In a fan's sweep drive this upright spindle passes the worm wheel's motion on to the output gear, or, lifted 6 mm by a knob, lets the wheel run idle. Heights are from the motor shaft, spindle down.

- Worm wheel: 10.2 mm bore, −4.6 to 6. It drives through two 3 mm balls at height 4, 4.5 mm either side of the axis, pushed apart by a 2.9 mm spring. They slip at about 0.13 N m; allow 0.15.
- Output gear: acetal, 55 teeth, module 0.7, shift −0.4, 23.1 mm away, −11 to −5.5. It turns once for five turns of the spindle and stays in mesh.
- Bearing: 5.8 bore, −14 to −23.5; its upper face carries the spindle.
- Guide above: 10.2 bore up to height 17, then a 6.8 hole. It also limits the lift.
- Knob: 6.6 socket at height 30, 2.9 screw.
- 200,000 a year, greased.

Five to one on 55 teeth means an 11-tooth pinion. A shift of +0.4 avoids undercut and, against the gear's −0.4, keeps the 23.1 mm centres. It is 9 mm long, so 2.5 mm still meshes when lifted, and at 9.7 mm across it passes up into the wheel's bore.

The 10 mm barrel carries wheel and balls, the latter in a 3.2 mm cross hole. It ends at height 11, so its shoulder meets the guide after 6 mm. Above it a 6.5 mm stem takes the knob, with a 2.3 mm hole for the screw.

At 0.15 N m the teeth carry 0.15/0.00385 = 39 N, about 39/(5.5 × 0.7 × 0.33) = 31 MPa. PA6 stands some 40 and runs well on acetal.

The axis lies in the mould's parting plane and the cross hole along its pull. The pinion's teeth would lock in the two halves, so a slide forms them together with the journal, which at 5.6 mm is thinner than the 6.5 mm across the teeth's roots, and draws off downward along the axis. The 2.3 mm hole runs right through, so it takes a core pin from each end, one in that slide and one drawn off upward; they meet at the cross hole's core. A flat, 0.5 mm deep along the barrel, keeps the gate's mark off the running bores.

CAD program (CadQuery, mm):

```python
"""Clutch spindle."""

from math import acos, atan2, cos, degrees, pi, radians, sin, sqrt, tan
import cadquery as cq

PILOT = 2.3
SHAFT_D = 8
MODULE, BACKLASH, WHEEL_TEETH, PINION_TEETH, GEAR_TEETH, SHIFT = 0.7, 0.14, 45, 11, 55, 0.4
WHEEL_X, WHEEL_Y = (SHAFT_D + (WHEEL_TEETH - 2) * MODULE) / 2, 64
GEAR_Y = WHEEL_Y + sqrt((MODULE * (PINION_TEETH + GEAR_TEETH) / 2) ** 2 - WHEEL_X**2)
MESH = degrees(atan2(GEAR_Y - WHEEL_Y, -WHEEL_X))  # from the pinion to the gear
BOX_WELL = -14
PINION_L = 9
BARREL_D = 10
BARREL_TOP = 11
STEM_D = 6.5
STEM_TOP = 30
JOURNAL_D = 5.6
JOURNAL_END = -23.5
GATE_SINK = 0.5  # room for a gate's vestige: the depth of a flat along the barrel
BALL_D = 3
BALL_Z = 4


def polar(r, angle):
    return r * cos(radians(angle)), r * sin(radians(angle))


def post(d, z0, z1):
    """A round post, d across, from z0 to z1."""
    return cq.Workplane("XY", origin=(0, 0, z0)).circle(d / 2).extrude(z1 - z0)


def teeth(plane, count, shift=0.0, turn=0.0):
    """The outline of an involute spur gear, 20 degrees, with a tooth at the angle turn."""
    pitch, pressure = MODULE * count / 2, radians(20)
    base, root, tip = pitch * cos(pressure), pitch - (1.25 - shift) * MODULE, pitch + (1 + shift) * MODULE
    thick = MODULE * (pi / 2 + 2 * shift * tan(pressure)) - BACKLASH / 2

    def half(r):
        a = acos(min(base / r, 1))
        return degrees(thick / 2 / pitch + tan(pressure) - pressure - tan(a) + a)

    outline = plane.moveTo(*polar(root, turn - half(root)))
    for a in (turn + 360 * k / count for k in range(count)):
        up, down = ([polar(r, a + side * half(r)) for r in (root, (root + tip) / 2, tip)] for side in (-1, 1))
        outline = (
            outline.threePointArc(up[1], up[2])
            .lineTo(*down[2])
            .threePointArc(down[1], down[0])
            .lineTo(*polar(root, a + 360 / count - half(root)))
        )
    return outline.close()


spindle = (
    teeth(cq.Workplane("XY", origin=(0, 0, BOX_WELL)), PINION_TEETH, SHIFT, MESH)
    .extrude(PINION_L)
    .union(post(JOURNAL_D, JOURNAL_END, BOX_WELL))
    .union(post(BARREL_D, BOX_WELL + PINION_L, BARREL_TOP))
    .union(post(STEM_D, BARREL_TOP, STEM_TOP))
    .cut(post(PILOT, JOURNAL_END - 1, STEM_TOP + 1))
)
spindle = spindle.cut(
    cq.Workplane("YZ", origin=(0, 0, BALL_Z)).circle(BALL_D / 2 + 0.1).extrude(BARREL_D, both=True)
)
spindle = spindle.cut(
    cq.Workplane("XY", origin=(0, BARREL_D / 2, BOX_WELL + PINION_L))
    .box(BARREL_D, 2 * GATE_SINK, STEM_TOP, centered=(True, True, False))
)

result = spindle
```
